- Closes the front end of a robot's forearm round its inner tube, and passes the tray's load to that tube.
- Datum: the tube's axis, 31.75 mm in diameter; the forearm ends 318 mm ahead of the shoulder.
- Shell inside: 48 mm toward the body, 56 away from it, 55 up, 35 down. The formed wall may be 1.3 thinner than nominal. Paste fills 0.1 to 3 mm while a jig holds everything.
- The tray's seat lies over the half toward the body, its underside 34 above the axis.
- A hollow hand butts against the forearm's end.
- Loads: 110 N down from the seat with the tray loaded at its front; 213 N backward if a hand meets a wall.
- Spilled food is possible. 240 yearly, two per robot.

The seat needs a level shoulder and the hand a flat face, and a stepped plate gives both. On the body side the rib stops 34 mm above the tube's axis, and the seat lies on that step. On the other side it rises to 51 mm, 4 mm short of the shell's top.

ABS sheet of 8 mm is enough: 110 N on the step is less than 1 MPa, and 18 mm of material stands between step and bore. It is routed, because under a laser ABS melts and gives off poisonous fumes. The cutter leaves the step's inner corner round, so that corner is filed square for the seat's edge. The bore is 32 mm, an easy slide over the tube.

Round the edge, three lands stand off the nominal wall for the paste: the two lower ones by 0.2 to 0.5 mm, the upper one by 0.4 to 0.8. Where the wall is 1.3 thinner, the paste fills 2.1 at most. The one toward the body stands 0.1 mm further back, because the forearm narrows toward its end. Flats between the lands keep clear of the uneven formed wall and bring the piece to about 96 x 82 mm. Turned round, the same piece fits the other arm.

The model, in build123d:

```python
"""Cuff rib. Its origin is on the tube's axis, halfway through the sheet; x points away from the body, y up, and z along the tube."""

import math
from bisect import bisect
from build123d import *

ARM_WALL = 3
DRAFT = 0.035  # the slope of the arm's half shells away from their parting
SEAM = 0.09  # each half shell stops so far short of its parting, for glue or for play
RIB_T = 8
ARM_X, CUFF_Y = 198, -318
ARM_ROWS = [(0, 1142, 0, 0.5, 0.5, 1, 1, 2), (0, 1138, 0, 28, 14, 18, 18, 2), (0, 1126, 0, 41, 28, 32, 32, 2), (0, 1102, 0, 46, 43, 43, 43, 2), (0, 1060, 0, 47, 48, 47, 47, 2),
            (0, 1000, 0, 47, 46, 46, 46, 2), (0, 925, 0, 46, 41, 43, 43, 2), (-2, 872, 4, 50, 44, 46, 46, 2), (-8, 834, 18, 54, 48, 52, 50, 2),
            (-28, 806, 40, 54, 50, 57, 54, 2.2), (-66, 797, 64, 53, 51, 49, 56, 2.5), (-122, 796, 90, 52, 52, 44, 52, 3), (-200, 797, 90, 52, 55, 43, 52, 3.2),
            (CUFF_Y, 798, 90, 51, 59, 42, 54, 3.2)]
RIB_FLAT = 7
RIB_BOND = 0.22
REST_Z = 816
REST_RIB_Y = (-204, CUFF_Y + RIB_T / 2)
REST_RIB_EASE = 0.1  # the land toward the body stands back, where the forearm narrows toward its end
HAND_R = 48
TUBE_HOLE = 32
CORE_Z = 782


def eased(rows, steps, measure):
    """Rows on smooth curves that pass through the given ones and never overshoot them, so many to each span."""
    spans = [math.dist([a[k] for k in measure], [b[k] for k in measure]) for a, b in zip(rows, rows[1:])]
    rates = [[(v - u) / h for u, v in zip(a, b)] for a, b, h in zip(rows, rows[1:], spans)]
    slopes = [rates[0], *([2 * p * q / (p + q) if p * q > 0 else 0 for p, q in zip(a, b)] for a, b in zip(rates, rates[1:])), rates[-1]]
    return [[(1 + 2 * t) * (1 - t) ** 2 * a + t * (1 - t) ** 2 * h * p + t * t * (3 - 2 * t) * b + t * t * (t - 1) * h * q for a, b, p, q in zip(rows[k], rows[k + 1], slopes[k], slopes[k + 1])]
            for k, h in enumerate(spans) for t in (i / steps for i in range(steps))] + [list(rows[-1])]


def row_at(rows, column, value):
    """The row between two others at which a rising column has this value."""
    k = bisect([r[column] for r in rows], value)
    a, b = rows[k - 1], rows[k]
    return [u + (v - u) * (value - a[column]) / (b[column] - a[column]) for u, v in zip(a, b)]


def half_oval(count, fullness):
    """Points across half a unit oval, from 1 to -1. Its fullness at each angle is 2 for a circle, 4 for nearly a square."""
    ways = [(math.cos(math.pi * k / count), math.sin(math.pi * k / count)) for k in range(count + 1)]
    return [(c * r, s * r) for c, s in ways for r in [(abs(c) ** fullness(c) + abs(s) ** fullness(c)) ** (-1 / fullness(c))]]


def arm_oval(row, side, depth=0):
    """Half a section of the arm, so far under its skin: outward and forward of its centre. In the forearm, forward is up."""
    inward, outward, front, back, n = row[3:]
    reach = (outward if side > 0 else inward) - depth
    return [(side * (SEAM + v * reach), u * ((front if u > 0 else back) - depth - DRAFT * v * (1 - v) * reach)) for u, v in half_oval(16, lambda c: n if c > 0 else 2)]


def arm_row(y):
    """The forearm's row at this place."""
    return row_at(eased(ARM_ROWS, 16, (0, 1, 4))[::-1], 0, y)


def arm_section(row, depth):
    """A whole section of the arm as a sketch."""
    with BuildSketch() as section:
        with BuildLine():
            Spline(*arm_oval(row, 1, depth), *arm_oval(row, -1, depth)[-2:0:-1], periodic=True)
        make_face()
    return section.sketch


def pierce(d, places):
    """Round holes in the sketch that is being drawn."""
    with Locations(*places):
        Circle(d / 2, mode=Mode.SUBTRACT)


def rib_outline(row):
    """Four lands, of which the step later cuts one off. The other three are bedded on the shell, while a jig holds the tube and both halves. Four flats clear the wall where it is thickest and thinnest."""
    inward, outward, front, back = row[3:7]
    with BuildSketch() as outline:
        add(arm_section(row, ARM_WALL + RIB_BOND))
        with Locations(((outward - inward) / 2, (front - back) / 2)):
            Rectangle(inward + outward - 2 * RIB_FLAT, front + back - 2 * RIB_FLAT, mode=Mode.INTERSECT)
    return outline.sketch


y = REST_RIB_Y[1]

row = arm_row(y + RIB_T / 2)
row[3] -= REST_RIB_EASE
with BuildPart() as rib:
    with BuildSketch():
        with Locations((0, row[1] - CORE_Z)):
            add(rib_outline(row))
        pierce(TUBE_HOLE, [(0, 0)])
        with Locations((0, REST_Z - CORE_Z)):
            Rectangle(ARM_X, HAND_R, align=(Align.MAX, Align.MIN), mode=Mode.SUBTRACT)
    extrude(amount=RIB_T / 2, both=True)

result = rib.part
```
